One bolt is both the axle of a tube bender's roller and the runner that slides along its lever. Heights are from the roller's middle, z = 0.

- Lever: a 16.1 mm slot. The head rests at z = 60 in a recess 28 mm wide and 5 mm deep, and must not turn there while the nut is tightened.
- Fork, upper cheek: 16 mm bore from z = 16 to 31.6.
- Roller: 16 mm bore, 31.6 mm high. It must turn freely.
- Fork, lower cheek: 11 mm bore from z = −16 to −25.5, with an M10 thin nut, 5 mm high, beneath.
- The tightened nut must not clamp fork to lever, as they slide on each other.
- Nothing below z = −34, where bench bolts pass.
- Load from the roller: 16.3 kN across the bolt.
- 3,000 a year.

The nut may clamp the lower cheek only, so the bolt needs a shoulder there. That makes it a special, turned from hexagon bar.

The shank is 15.9 mm and runs 76 mm from the head to the shoulder at z = −16. It thus passes the lever, the upper cheek and the whole roller with 0.1 mm of play in the bores. Below it a 10.95 mm step, 6 mm long, centres the lower cheek. A relief and 8 mm of M10 thread follow, and the tip ends at z = −33.

Between the cheeks the bolt is a beam. With 16.3 kN spread over the roller's bore and supports about 43 mm apart, the moment is 110 N m, or 280 MPa in the shank. Quenched and tempered 42CrMo4 carries that with a good margin.

The head is 27 mm across flats. Its corners can't turn in the 28 mm recess, so one spanner on the nut is enough.

CAD program (FreeCAD, mm):

```python
"""Roller bolt. Here z = 0 is the underside of the head, which is z = 60 in the brief."""

import math

import FreeCAD as App
import Part
from FreeCAD import Vector

PLAY = 0.1
SLIP = 0.05
CHAMFER, THREAD_CHAMFER = 1, 1.5  # turned ends
TOP_Z = 65
RECESS_H = 5
AXLE_BORE = 16
FORK_GAP = 32
HEAD_AF, HEAD_H, HEAD_FACE_D, CROWN_D, CROWN_H = 27, 10, 24, 17, 0.5
AXLE_L = TOP_Z - RECESS_H + FORK_GAP / 2  # the nut clamps the lower cheek to the shank's shoulder, so the fork still slides
STEP_BORE, STEP_L, RELIEF_D, RELIEF_L = 11, 6, 8, 3
NUT_D = 10
NUT_THREAD_L = 8


def hexagon(af, height, face_d):
    """A bolt head or nut on z = 0, chamfered at 30 degrees."""
    r = af / 2 / math.cos(math.radians(30))
    points = [
        Vector(r * math.cos(math.radians(a)), r * math.sin(math.radians(a)), 0)
        for a in range(0, 360, 60)
    ]
    prism = Part.Face(Part.makePolygon(points + points[:1])).extrude(Vector(0, 0, height))
    base_r = face_d / 2 + height / math.tan(math.radians(30))
    return prism.common(Part.makeCone(base_r, face_d / 2, height))


def chamfer_bottom(cylinder, bottom_z, size):
    """Chamfer the lower rim of an upright cylinder."""
    rim = [e for e in cylinder.Edges if abs(e.CenterOfMass.z - bottom_z) < 1e-4]
    return cylinder.makeChamfer(size, rim)


step_z = -AXLE_L - STEP_L
relief_z = step_z - RELIEF_L
end_z = relief_z - NUT_THREAD_L

axle = Part.makeCylinder((AXLE_BORE - PLAY) / 2, AXLE_L, Vector(0, 0, -AXLE_L))
axle = chamfer_bottom(axle, -AXLE_L, CHAMFER / 2)
step = Part.makeCylinder((STEP_BORE - SLIP) / 2, STEP_L, Vector(0, 0, step_z))
relief = Part.makeCylinder(RELIEF_D / 2, RELIEF_L, Vector(0, 0, relief_z))
thread = Part.makeCylinder(NUT_D / 2, NUT_THREAD_L, Vector(0, 0, end_z))
thread = chamfer_bottom(thread, end_z, THREAD_CHAMFER)

head = hexagon(HEAD_AF, HEAD_H, HEAD_FACE_D)
crown = Part.makeCylinder(CROWN_D / 2, CROWN_H, Vector(0, 0, HEAD_H))

result = axle.multiFuse([step, relief, thread, head, crown]).removeSplitter()
Part.show(result)
```
